- Drives the large gear, which turns a robot on its base through a reducer; reversing duty, in grease.
- Datum: motor face, measured along the shaft, mm.
- Shaft: Ø22 from a shoulder at 8 to its end at 44, with a 6 mm key and an M8 end thread. A Ø28×3 washer goes under the end screw.
- Large gear: 84 teeth, module 2, 20°, its face from 36 to 52, centres 110 apart.
- Torque 14.3 N m rated, 43 N m peak; up to 4200 rpm.
- Total play in the mesh about 0.08 mm, half of it from this gear.
- Room: Ø100, 58 deep.
- Quantity: 400 a year.

The centre distance fixes the teeth: 2 × 110 / 2 − 84 = 26. Peak tooth force is 43 / 0.026 = 1654 N. On 16 mm of shared face the contact stress is 190 × 2.49 × √(1654 / (16 × 52) × 110 / 84) = 763 MPa before load factors, too much for soft flanks.

I turn the blank from tempered 31CrMoV9, broach the keyway, finish hob the teeth and nitride them. With no quench they stay true and need no tooth grinding. Each tooth is 0.04 mm thin, its half of the play.

The toothed face runs from 34 to 53 mm, so it overlaps the large gear at both ends. A Ø40 hub reaches back to the shaft's shoulder. The bore ends at 45 mm, 1 mm past the shaft, so the washer clamps the pinion and not the shaft end. The washer sits in a Ø30 recess inside the teeth, and the screw's head stands 3 mm out of it.

The part in CadQuery (millimetres):

```python
"""Pinion. The motor face lies at z = 278 and the shaft points toward -z, so a place at s from the face is at z = 278 - s."""

import math
import cadquery as cq

# Catalogue sizes of the AC servo motor
SHAFT = 22
COLLAR = 8
KEY = 6

MODULE = 2
PINION_TEETH = 26
BACKLASH = 0.04
J1_MOTOR_FACE = 278
PINION_Z = (225, 244)
PINION_BLANK = [(11, 233), (15, 233), (15, PINION_Z[0]), (28, PINION_Z[0]), (28, PINION_Z[1]), (20, PINION_Z[1]), (20, J1_MOTOR_FACE - COLLAR), (11, J1_MOTOR_FACE - COLLAR)]
INSIDE_CORNERS = [(15, 233), (20, PINION_Z[1])]


def polar(r, degrees):
    return r * math.cos(math.radians(degrees)), r * math.sin(math.radians(degrees))


def tooth_gaps(teeth, span):
    """The space around a spur gear with its first tooth on +x."""
    pitch = MODULE * teeth / 2
    base, root, tip = pitch * math.cos(math.radians(20)), pitch - 1.25 * MODULE, pitch + MODULE

    def half(r):
        roll = math.acos(min(base / r, 1))
        return math.degrees((math.pi * MODULE / 2 - BACKLASH) / 2 / pitch + math.tan(math.radians(20)) - math.radians(20) - math.tan(roll) + roll)

    gaps = (
        cq.Workplane("XY", origin=(0, 0, span[0] - 1))
        .circle(MODULE * (teeth + 6) / 2)
        .moveTo(*polar(root, -half(root)))
    )
    for k in range(teeth):
        a = 360 * k / teeth
        gaps = (
            gaps.threePointArc(polar(pitch, a - half(pitch)), polar(tip, a - half(tip)))
            .lineTo(*polar(tip, a + half(tip)))
            .threePointArc(polar(pitch, a + half(pitch)), polar(root, a + half(root)))
            .lineTo(*polar(root, a + 360 / teeth - half(root)))
        )
    return gaps.close().extrude(span[1] - span[0] + 2)


def keyway():
    """How far a hub's keyway reaches from the axis (DIN 6885)."""
    return SHAFT / 2 + KEY / 2 - 0.2


# The turned blank, with its outside edges broken and its seam in a tooth gap
blank = (
    cq.Workplane("XZ")
    .polyline(PINION_BLANK)
    .close()
    .revolve(360, (0, 0, 0), (0, 1, 0))
    .edges("%CIRCLE")
    .filter(lambda e: (round(e.radius()), round(e.Center().z)) not in INSIDE_CORNERS)
    .chamfer(0.5)
    .rotate((0, 0, 0), (0, 0, 1), 77)
)

key_slot = cq.Workplane("XY", origin=(0, 0, PINION_Z[0])).box(
    keyway(), KEY, J1_MOTOR_FACE - PINION_Z[0], centered=(False, True, False)
)

result = blank.cut(key_slot).cut(tooth_gaps(PINION_TEETH, PINION_Z))
```
